People can reach the drive end of this machine axis, so the motor pulley and its belt need a guard round them. It carries no load beyond a hand leaning on it.

Heights are from the drive shaft's axis below, x is across that axis and y along it. The guard stands on a plate at height 50, held by M4 screws from below at (±23, −18) and (±29, 8). A flat lid closes it at height 115, with M3 screws at (±23, −18) and (±23, 48). Behind it, at y 53, a motor plate 70 wide slides up and down by 2 mm. The motor's shaft comes through that plate at height 83 and ends at y 31. Its pulley has a 32 mm flange, and the belt runs down from it, spreading to about x ±23 at height 50. The pulley goes in from behind, with the motor. Quantity: 500 a year.

Four walls of even height, open at top and bottom, are a hollow section stood on end. I saw it 65 long from a 6063-T6 extrusion, so there are no corners to join, then mill the ends, cut the opening, tap the holes and anodise.

The side walls are 4 thick. Ribs 9 mm across run up the inside where the M4 screws enter, and the front pair also takes two of the lid's screws from above. The rear lid screws go into the back wall, which is 9 thick for that reason.

The pulley arrives from behind, so the back wall is cut open in the belt's own outline: an arch of 19 mm radius round the pulley at its highest setting, widening downward with the belt. That leaves 3 mm round the 32 mm flange. The wall ends at y 52.5, and the motor plate closes the opening across a 0.5 mm gap, so it can still slide.

The model, in OpenSCAD:

```openscad
// Motor box.

$fn = 96;
eps = 0.01;

SHORT_PITCH = 3;
SHORT_L = 318;
SMALL_TEETH = 28;
LARGE_TEETH = 70;
SMALL_R = SMALL_TEETH * SHORT_PITCH / (2 * PI);
LARGE_R = LARGE_TEETH * SHORT_PITCH / (2 * PI);
SHORT_RUNS = SHORT_L - PI * (SMALL_R + LARGE_R);
MOTOR_Z = (SHORT_RUNS + sqrt(pow(SHORT_RUNS, 2) - 8 * pow(LARGE_R - SMALL_R, 2))) / 4;  // over the drive shaft
FAR_Y = 53;
HOUSING_TOP = 40;
LARGE_BORE = 74;
CORNER = 2;
FOOT_T = 10;
BOX_W = 70;
BOX_NEAR = -31;
BOX_FAR = FAR_Y - 0.5;
BOX_H = 65;
BOX_LOW = HOUSING_TOP + FOOT_T;
BOX_TOP = BOX_LOW + BOX_H;
BOX_WALL = 4;
BOX_BACK = 9;
BOSS_D = 9;
ARCH_R = 19;
LID_SCREWS = [for (y = [-18, 48], s = [-1, 1]) [s * 23, y]];
BOX_SCREWS = [for (p = [LID_SCREWS[1], [29, 8]], s = [-1, 1]) [s * p[0], p[1]]];
LIFT = 2;
PITCH = [[3, 0.5], [4, 0.7]];
THREAD = [[3, 8], [4, 12]];  // usual depth of a blind thread

function core(d) = d - lookup(d, PITCH);
function drilled(d, depth) = depth + 3 * lookup(d, PITCH);

// Cutter for a blind thread, down from the origin.
module tapped(d) {
    depth = lookup(d, THREAD);
    translate([0, 0, -depth])
        cylinder(d = d, h = depth + eps);
    translate([0, 0, -drilled(d, depth)])
        cylinder(d = core(d), h = drilled(d, depth) + eps);
}

// A rectangle with chamfered corners.
module plate(u0, u1, v0, v1, corner = 0) {
    if (corner > 0)
        polygon([
            [u0 + corner, v0], [u1 - corner, v0],
            [u1, v0 + corner], [u1, v1 - corner],
            [u1 - corner, v1], [u0 + corner, v1],
            [u0, v1 - corner], [u0, v0 + corner]
        ]);
    else
        translate([u0, v0])
            square([u1 - u0, v1 - v0]);
}

// Room round a belt: a circle about the origin, one above it, and their tangents.
module belt_room(low_r, high_r, high_z) {
    hull() {
        circle(low_r, $fn = 360);
        translate([0, high_z])
            circle(high_r, $fn = 360);
    }
}

module short_belt_room() {
    belt_room(LARGE_BORE / 2, ARCH_R, MOTOR_Z + LIFT);
}

module box_outline() {
    plate(-BOX_W / 2, BOX_W / 2, BOX_NEAR, BOX_FAR, CORNER);
}

module box_section() {
    inside = BOX_W / 2 - BOX_WALL;
    difference() {
        box_outline();
        offset(r = 1) offset(delta = -1)
            difference() {
                plate(-inside, inside, BOX_NEAR + BOX_WALL, BOX_FAR - BOX_BACK);
                for (p = BOX_SCREWS) {  // screw ribs on the side walls
                    wall = sign(p[0]) * inside;
                    translate(p)
                        circle(d = BOSS_D);
                    plate(min(p[0], wall), max(p[0], wall), p[1] - BOSS_D / 2, p[1] + BOSS_D / 2);
                }
            }
    }
}

difference() {
    translate([0, 0, BOX_LOW])
        linear_extrude(BOX_H)
            box_section();
    translate([0, BOX_FAR + eps, 0])
        rotate([90, 0, 0])
            linear_extrude(BOX_BACK + 2 * eps)
                short_belt_room();
    for (p = LID_SCREWS)
        translate([p[0], p[1], BOX_TOP])
            tapped(3);
    for (p = BOX_SCREWS)
        translate([p[0], p[1], BOX_LOW])
            rotate([180, 0, 0])
                tapped(4);
}
```
